Fourteen suction pads hold a climbing robot on rough concrete, and each needs a seal: 28 a year, plus spares, since they wear. The pad's disc has a ring groove of 134 mm inner and 154 mm outer diameter, 10 mm deep. Inside the ring, a rubber facing stands 2 mm proud of the disc and should land on the wall to take the sliding force. The seal must close over ridges of 5 mm at 60 kPa of vacuum.

The seal has to stay tight where the wall is uneven, then get out of the way so that the facing can touch. That calls for something soft and tall. I use closed-cell foam, since open cells would leak air through the seal itself.

The ring fills the groove: 154 mm outside, 134 inside, so 10 mm wide. It is 20 mm high. Half of that sits in the groove, which backs it against being sucked inward, and half stands proud. With the facing at 2 mm, the foam gives 8 mm before the facing lands, against ridges of 5.

A plain rectangular section can be cut from 20 mm sheet with a ring blade, so worn seals are cheap to replace, and no mould is needed for a few dozen a year. It is bonded in the groove.

CAD program (CadQuery, mm):

```python
"""Pad seal."""

import cadquery as cq

PAD_H = 26
DISC_T = 16
SEAL_D = 154
SEAL_BORE = 134
SEAL_SEAT = 10

seal = (
    cq.Workplane("XY")
    .circle(SEAL_D / 2)
    .circle(SEAL_BORE / 2)
    .extrude(PAD_H - DISC_T + SEAL_SEAT)
)

result = seal
```
